- Removable front of a robot's torso; the battery is behind it.
- Datum: front edge of the floor deck, at its underside, on the centreline.
- Decks: undersides at 0 and 412 mm, 8 mm thick, front corners cut by about 19 mm. Side plates: outer faces 296 mm apart, starting 28.5 mm back.
- M4 threads in each side plate: 39.5 mm back at 149 and 400 mm height; 44.5 mm back at 33 mm.
- Inside: status lamp 170 × 170 mm, centre 237 mm high, to be seen from the front. M4 threads at 52 to the robot's left, 57 up and the opposite corner.
- Outside: lidar of 80 mm, centre 50 mm high, three M4 on a 60 mm circle, lead in the middle; its guard, M4 at −4.5 and 130 mm; a bar, M3 at 61 mm, 55 each side.
- Power button: 19 mm.
- 10 a year; keep it light.

The panel wraps the front and laps the side plates, so that the screws that hold it go in from the side. One sheet of 5052 does it, laser-cut with every opening and bent four times by 45°. The slanted corners follow the cut corners of the decks.

At 2 mm the blank, with its tongues and tabs, weighs 402 × 453 × 2 mm × 2.68 g/cm³ = 0.98 kg before cutting, and the finished panel about 0.8 kg. Sheet of 3 mm would add 0.4 kg to a piece that carries only a lamp, a button and a lidar with its guards; the bends stiffen it enough.

The lamp shines through a slanted opening 62 mm wide and rows of 11 mm holes round it. Of the 48 holes, the outermost 18 lie beyond the lamp's edges and only let air through. The holes keep 3 mm or more from the opening's edge.

A tongue at the bottom reaches 11 mm below the deck, because the guard's lower screw sits at −4.5 mm. The lidar's lead has a 16 mm hole, the button one of 19.3 mm. Another customer's sensor needs only another cutting file.

CAD program (FreeCAD, mm):

```python
"""Chest panel. x runs back, y to the robot's right, z up from the floor deck's underside; that deck's front edge is at x = -140.5."""

import math
import FreeCAD as App
import Part
from FreeCAD import Vector

CLEAR = {3: 3.4, 4: 4.5, 5: 5.5, 6: 6.6, 8: 9.0}
CUT_PLAY = 0.3
SKIN = 2
CHEST_X = -143
TORSO_Y = 150
TORSO_H = 420
CHEST_CHAMFER = 22
CHEST_FLANGE = -82
KNOBS = [(-101, 149), (-101, 400)]
GUARD_SCREW = (-96, 33)
VENT_Z, VENT_PITCH, VENT_ROW, VENT_HOLE, VENT_SLOT = 237, 26, 12, 11, (27, 62)
VENT_FIELD = ((105, 100), (10, 100), (-105, -40), (-105, -100), (-10, -100), (105, 40))
LAMP_SCREWS = [(-52, VENT_Z + 57), (52, VENT_Z - 57)]
BUTTON_AT, LIDAR_Z, LIDAR_D, LIDAR_WINDOW = (-94, 387), 50, 80, (-22, 87, 22, 102)
HOOP_Z = (-11, 138)
HOOP_SCREWS = [(0, -4.5), (0, 130)]
BAR_Z = 49
BAR_Y = 60
BAR_W = 10
BAR_SCREW = 12
FLANGE_TAB = (5, 92, 123)
FLANGE_HOLES = [(-100, 80), (-100, 91)]
X = Vector(1, 0, 0)
Y = Vector(0, 1, 0)
Z = Vector(0, 0, 1)


def polar(r, angle, centre=(0, 0)):
    return centre[0] + r * math.cos(math.radians(angle)), centre[1] + r * math.sin(math.radians(angle))


def ring(d, count, centre=(0, 0), turn=0):
    """Points on a circle, half a step off the direction turn."""
    return [polar(d / 2, turn + 360 * (k + 0.5) / count, centre) for k in range(count)]


def side_at(y):
    """Sketch in (x, z); extrudes toward -y."""
    return App.Placement(Vector(0, y, 0), App.Rotation(X, Z, -Y))


def front_at(x):
    """Sketch in (y, z); extrudes toward +x."""
    return App.Placement(Vector(x, 0, 0), App.Rotation(Y, Z, X))


def rounded(corners):
    """The face inside corners (x, y) or (x, y, radius)."""
    points, bends, edges = [Vector(*c[:2]) for c in corners], [], []
    for k, corner in enumerate(corners):
        p, r = points[k], corner[2] if len(corner) > 2 else 0
        u, v = (points[k - 1] - p).normalize(), (points[(k + 1) % len(points)] - p).normalize()
        half = math.acos(max(-1, min(1, u.dot(v)))) / 2
        a, b = p + u * (r / math.tan(half)), p + v * (r / math.tan(half))
        middle = p + (u + v).normalize() * (r / math.sin(half) - r) if r else None
        bends.append((a, middle, b))
    for k, (a, middle, b) in enumerate(bends):
        start = bends[k - 1][2]
        if (a - start).Length > 1e-5:
            edges.append(Part.LineSegment(start, a).toShape())
        if middle is not None:
            edges.append(Part.Arc(a, middle, b).toShape())
    return Part.Face(Part.Wire(edges))


def outline(*corners, r=0):
    """A polygon whose corners have the radius r, unless they name their own."""
    return rounded([c if len(c) > 2 else (*c, r) for c in corners])


def span(x0, y0, x1, y1):
    return (x0, y0), (x1, y0), (x1, y1), (x0, y1)


def both_sides(*corners):
    """Corners at x >= 0, followed by their mirror images."""
    return *corners, *((-c[0], *c[1:]) for c in reversed(corners) if c[0])


def discs(d, *points):
    return [Part.Face(Part.Wire([Part.makeCircle(d / 2, Vector(*p))])) for p in points]


def slot(a, b, width):
    a, b = Vector(*a), Vector(*b)
    along = (b - a).normalize() * (width / 2)
    across = Z.cross(along)
    return Part.Face(Part.Wire([
        Part.LineSegment(a - across, b - across).toShape(),
        Part.Arc(b - across, b + along, b + across).toShape(),
        Part.LineSegment(b + across, a + across).toShape(),
        Part.Arc(a + across, a - along, a - across).toShape(),
    ]))


def folded(t, *corners):
    """The section of sheet t thick, bent at inside radius t. The corners are outside ones, anticlockwise."""
    points = [Vector(*c) for c in corners]
    inward = [Z.cross(b - a).normalize() for a, b in zip(points, points[1:])]
    inner = [p + (m + n) * (t / (1 + m.dot(n))) for p, m, n in zip(points, inward[:1] + inward, inward + inward[-1:])]
    bent = [0, *[1] * (len(points) - 2), 0]
    return outline(*((p.x, p.y, 2 * t * b) for p, b in zip(points, bent)), *((p.x, p.y, t * b) for p, b in zip(inner[::-1], bent)))


def plate(place, face):
    """The face, drawn in XY, made SKIN thick and put in its place."""
    return face.extrude(Z * SKIN).transformed(place.toMatrix())


def drilled(d, *points):
    """Drills at (x, z) through both flanges."""
    return [Part.makeCylinder(d / 2, 2 * TORSO_Y, Vector(x, TORSO_Y, z), -Y) for x, z in points]


SIDE_OUT = TORSO_Y - SKIN


def vent_holes():
    """The staggered perforation round the slanted opening."""
    field, reach = rounded(VENT_FIELD), VENT_SLOT[0]
    opening = Part.makeLine(Vector(-reach, -reach, 0), Vector(reach, reach, 0))
    grid = [(VENT_PITCH * (i + j % 2 / 2), VENT_ROW * j) for i in range(-5, 5) for j in range(-8, 9)]
    holes = []
    for y, z in grid:
        point = Part.Vertex(y, z, 0)
        if point.distToShape(field)[0] < 1e-6 and point.distToShape(opening)[0] > VENT_SLOT[1] / 2 + VENT_HOLE / 2 + 3:
            holes.append((y, VENT_Z + z))
    return holes


def chest_corners():
    """The chest's outside on the right."""
    return (CHEST_X + CHEST_CHAMFER, TORSO_Y), (CHEST_X, TORSO_Y - CHEST_CHAMFER)


def lidar_screws():
    return ring(LIDAR_D - 20, 3, (0, LIDAR_Z), 30)


def bar_screws():
    return [(s * (BAR_Y - BAR_W / 2), BAR_Z + BAR_SCREW) for s in (-1, 1)]


right, top = [(CHEST_FLANGE, TORSO_Y), *chest_corners()], TORSO_H + 2
panel = folded(SKIN, *right, *((x, -y) for x, y in reversed(right))).extrude(Z * top)

front = front_at(CHEST_X)
tabs = [
    plate(front, outline(*both_sides((24, top - 5), (24, top + 20, 4)))),
    plate(front, outline(*both_sides((14, HOOP_Z[0], 4), (14, 5)))),
]
for side in (side_at(TORSO_Y), side_at(-SIDE_OUT)):
    tabs.append(plate(side, outline(*span(CHEST_FLANGE - 5, FLANGE_TAB[1], CHEST_FLANGE + FLANGE_TAB[0], FLANGE_TAB[2]), r=1.5)))
panel = panel.multiFuse(tabs).removeSplitter()

openings = [outline((s * 24, top), (s * 24, top - 28, 3), (s * 58, top - 28, 3), (s * 76, top)) for s in (-1, 1)]
openings.append(slot((-VENT_SLOT[0], VENT_Z - VENT_SLOT[0]), (VENT_SLOT[0], VENT_Z + VENT_SLOT[0]), VENT_SLOT[1]))
openings += discs(VENT_HOLE, *vent_holes())
openings += discs(19 + CUT_PLAY, BUTTON_AT)
openings += discs(16, (0, LIDAR_Z))
openings.append(outline(*span(*LIDAR_WINDOW), r=6))
openings += discs(CLEAR[4], *LAMP_SCREWS, *lidar_screws(), *HOOP_SCREWS)
openings += discs(CLEAR[3], *bar_screws())
for y, z in ((-76, 350), (76, 350), (-76, 128), (76, 128)):
    openings.append(slot((y - 12, z), (y + 12, z), 3))
panel = panel.cut([plate(front, face) for face in openings])

panel = panel.cut(drilled(CLEAR[4], *KNOBS, GUARD_SCREW) + drilled(CLEAR[3], *FLANGE_HOLES))

result = panel.removeSplitter()
Part.show(result)
```
